Intermediate gear between the motor and the main brush of a robot vacuum.

- Datum: the gearbox's inner floor; the cover lies 9.2 mm above it.
- Turns on a fixed 2 mm steel pin, held at both ends and greased.
- Motor pinion: module 0.8, 14 teeth, shift +0.3, at 22.4 mm centres, from 4.8 to 8.8 mm up.
- Brush gear: module 0.7, 30 teeth, shift −0.3, at 14.7 mm centres, from 0.2 to 4.5 mm up.
- Both have 20 degree involute teeth.
- The gearbox wall lies 18 mm from the pin's axis.
- The cover has a ring groove facing the gear, 3 wide and 0.4 deep, at 5 mm radius.
- The brush gear turns at 1,270 rpm, with 0.24 N m at a jam.
- 100,000 a year.

The centres settle the tooth counts: 2 × 22.4 / 0.8 = 56, so 42 mesh with the motor's 14, and 2 × 14.7 / 0.7 = 42, so 12 mesh with the brush's 30. Both rows are one acetal moulding, which needs no joint to carry torque and runs quietly on a greased pin.

Twelve teeth would be undercut, so they are shifted out by 0.3 module. The 42 are shifted in by as much, to suit the pinion.

At a jam the small row carries 0.24 / 0.0105 = 23 N. Over 4.3 mm of shared width that is 23 / (4.3 × 0.7 × 0.25) = 31 MPa, about half of what acetal stands.

The small row is 4.8 mm long and the wheel 3.9, which leaves 0.5 mm of end play. The 2.1 mm bore runs freely on the pin. A pin gate on the wheel's outer face, at 5 mm radius, leaves its vestige in the cover's groove.

The model, in CadQuery:

```python
"""Roller gear. z = 0 lies 1.5 mm below the gearbox's inner floor, and z points to the cover."""

import math
import cadquery as cq


def polar(r, degrees):
    return r * math.cos(math.radians(degrees)), r * math.sin(math.radians(degrees))


GEAR_PIN = 2
TOOTH_SHIFT, BACKLASH = 0.3, 0.16  # in modules
ROLLER_STAGES = [(0.8, 14, 42), (0.7, 12, 30)]


def teeth(module, count, shift, z0, z1):
    """Involute teeth of 20 degrees, one of them on +x, between two heights."""
    pitch, pressure = module * count / 2, math.radians(20)
    base, tip, root = pitch * math.cos(pressure), pitch + module * (1 + shift), pitch - module * (1.25 - shift)
    involute = lambda a: math.tan(a) - a
    half = (math.pi / 2 + 2 * shift * math.tan(pressure) - BACKLASH / 2) / count + involute(pressure)
    flank = [(r, math.degrees(half - involute(math.acos(base / r)))) for r in (base, (base + tip) / 2, tip)]
    foot, step = flank[0][1], 360 / count
    outline = cq.Workplane("XY", origin=(0, 0, z0)).moveTo(*polar(root, -foot))
    for k in range(count):
        at = k * step
        rise, fall = [polar(r, at - a) for r, a in flank], [polar(r, at + a) for r, a in reversed(flank)]
        outline = (
            outline.lineTo(*rise[0])
            .threePointArc(rise[1], rise[2])
            .lineTo(*fall[0])
            .threePointArc(fall[1], fall[2])
            .lineTo(*polar(root, at + foot))
            .lineTo(*polar(root, at + step - foot))
        )
    return outline.close().extrude(z1 - z0)


def compound_gear(stage, next_stage, wheel, small):
    """A wheel and the next stage's pinion in one, each between two heights."""
    return (
        teeth(stage[0], stage[2], -TOOTH_SHIFT, *wheel)
        .union(teeth(next_stage[0], next_stage[1], TOOTH_SHIFT, *small))
        .faces(">Z")
        .workplane(origin=(0, 0, 0))
        .hole(GEAR_PIN + 0.1)
    )


result = compound_gear(*ROLLER_STAGES, (6.5, 10.4), (1.7, 6.5))
```
